- Closes the battery bay in the underside of a garden robot and carries the pack.
- Datum: the middle of the bay, on the flat floor round it. The opening is 74 mm long and 82 mm wide, with a finger recess at each side that is 24 mm long and makes it 104 mm wide there.
- The floor has four holes for 3.5 mm thread-forming screws, at 25 mm fore and aft and 51 mm to each side.
- A foam seal, 2 mm thick, lies against the floor and wants 30 to 40% squeeze.
- The pack weighs 0.38 kg and rests on this part. Allow 40 N for a jolt of 10 g.
- A foam pad above the pack, 28 x 68 mm and 4 mm thick, is squeezed to 2.9 mm and presses the pack onto this part.
- Another panel lies 10 mm below the floor. Two of its posts, 12 mm across, stand 49 mm behind the datum and 56 mm to each side.
- Wet grass and washing. 30,000 a year.

Squeezing the seal evenly matters more here than strength. The cover is a plate of 84 x 118 mm, moulded in PP-GF30, which leaves at least 5 mm of sealing land round the opening.

Each screw passes through a pad 6.6 mm across that stands 1.3 mm proud and lands on the floor. At the pads the foam therefore always ends at 1.3 mm, a squeeze of 35%, however hard the screw is driven.

The plate is 3 mm thick. On the four outer screws alone, with 40 N spread between their rows 102 mm apart, the stress is (40 × 102 / 8) / (84 × 3² / 6) = 4 MPa. Four ribs, 2 mm thick and 3 mm deep, stiffen it across the short way. With them it hangs 7.3 mm below the floor, inside the 10 mm allowed. The 12 mm corners widen the gap to the two posts from 1 to about 3 mm.

Those four screws alone do not hold the seal's squeeze between their rows. The ribs do nothing for the 102 mm span, so with a modulus of 5000 MPa a load of 40 N bows the plate by 5 × 40 × 102³ / (384 × 5000 × (84 × 3³ / 12)) = 0.6 mm. Midway along the front and rear edges that leaves the foam about 5% squeeze. It can spare only 0.1 mm, which 7 N uses up, and the pack's weight and the push of the foam come to more than that at all times. So the cover has two more screws with pads, on the centre line 46 mm fore and aft of the datum. They sit in ears of the plate, 20 mm wide and reaching 52 mm from the datum. They halve the span along those edges, which cuts the sag there to about a sixteenth, 0.04 mm, and leaves the foam 33% squeeze. It now takes about 110 N to use up the 0.1 mm, which leaves 70 N for the push of the foam on top of a jolt.

The floor's designer is asked for two more screw holes like the four, at the places of the middle screws. The seal's designer is asked for the same two ears, each with a hole 7 mm across for the pad.

CAD program (FreeCAD, mm):

```python
"""Battery cover, placed as in the robot: x forward, y left, z up. The brief's datum lies at (-59, 0, 48)."""

import math
import FreeCAD as App
import Part
from FreeCAD import Vector

DRAFT, RIB_DRAFT = 1.0, 0.6
WALL = 3.0
CLEAR_D = 3.9
STOP_PAD_D = 6.6  # the lands that a screw clamps through, inside a gasket
REAR_FLOOR_Z = 48
BATTERY_X = -59
COVER_SCREWS, COVER_GAP = [(BATTERY_X + x, y) for x, y in [(-25, -51), (-25, 51), (25, -51), (25, 51), (-46, 0), (46, 0)]], 1.3
COVER_PLAN = [(BATTERY_X + x, y, r) for x, y, r in [(-52, 0, 0), (-52, 10, 6), (-42, 10, 3), (-42, 59, 12), (42, 59, 12), (42, 10, 3), (52, 10, 6), (52, 0, 0)]]  # left half, with ears for the two middle screws


def whole(half):
    """A symmetric outline from its left half; an end on the centre line without a radius is no corner."""
    half = [p for p in half if p[1] or p[2]]
    return half + [(x, -y, r) for x, y, r in reversed(half) if y]


def moved_in(corners, inset):
    """Corners (x, y, radius), anticlockwise, of the outline that lies inset further in."""
    if sum(a[0] * b[1] - a[1] * b[0] for a, b in zip(corners, corners[1:] + corners[:1])) < 0:
        corners = corners[::-1]
    points, out = [Vector(x, y, 0) for x, y, _ in corners], []
    for k, (p, (_, _, r)) in enumerate(zip(points, corners)):
        a, b = (p - points[k - 1]).normalize(), (points[(k + 1) % len(points)] - p).normalize()
        p = p + Vector(-a.y - b.y, a.x + b.x, 0) * (inset / (1 + a.dot(b)))
        out.append((p.x, p.y, r - inset * math.copysign(1, a.cross(b).z)))
    return out


def outline(corners, z, inset=0.0):
    """The wire at height z with rounded corners."""
    corners = moved_in(corners, inset)
    points, bends, edges = [Vector(x, y, z) for x, y, _ in corners], [], []
    for k, (p, (_, _, r)) in enumerate(zip(points, corners)):
        a, b = (p - points[k - 1]).normalize(), (points[(k + 1) % len(points)] - p).normalize()
        half_turn = a.getAngle(b) / 2
        run = r * math.tan(half_turn)
        bends.append((p - a * run, p + (b - a).normalize() * (r / math.cos(half_turn) - r), p + b * run))
    for (a, mid, b), following in zip(bends, bends[1:] + bends[:1]):
        edges.append(Part.Arc(a, mid, b).toShape())
        edges.append(Part.LineSegment(b, following[0]).toShape())
    return Part.Wire(edges)


def lean(height, draft=DRAFT):
    return abs(height) * math.tan(math.radians(draft))


def prism(corners, z0, z1, draft=DRAFT):
    """An outline at z0, drawn up or down to z1 and narrowing by its draft."""
    return Part.makeLoft([outline(corners, z0), outline(corners, z1, lean(z1 - z0, draft))], True, True)


def pins(places, d, z0, z1, draft=RIB_DRAFT):
    """Round bosses, d across at z0 and narrowing up to z1."""
    return [Part.makeCone(d / 2, d / 2 - lean(z1 - z0, draft), z1 - z0, Vector(x, y, z0)) for x, y in places]


def rib(a, b, t, z0, z1):
    """A rib from a to b, t thick at its root z0."""
    a, b = Vector(*a, 0), Vector(*b, 0)
    way = (b - a).normalize()
    normal = way.cross(Vector(0, 0, 1))
    sections = []
    for z, inset in [(z0, 0), (z1, lean(z1 - z0, RIB_DRAFT))]:
        up, ends, side = Vector(0, 0, z), way * inset, normal * (t / 2 - inset)
        start, end = a + ends + up, b - ends + up
        sections.append(Part.makePolygon([start - side, end - side, end + side, start + side, start - side]))
    return Part.makeLoft(sections, True, True)


def bores(places, d, z0, z1):
    return [Part.makeCylinder(d / 2, z1 - z0, Vector(x, y, z0)) for x, y in places]


top = REAR_FLOOR_Z - COVER_GAP
cover = prism(whole(COVER_PLAN), top, top - WALL)
ribs = [rib((BATTERY_X - 34, y), (BATTERY_X + 34, y), 2, top - WALL, top - WALL - 3) for y in (-36, -12, 12, 36)]
cover = cover.multiFuse(ribs + pins(COVER_SCREWS, STOP_PAD_D, top, REAR_FLOOR_Z)).removeSplitter()
cover = cover.cut(bores(COVER_SCREWS, CLEAR_D, top - WALL, REAR_FLOOR_Z)).removeSplitter()

result = cover
Part.show(result)
```
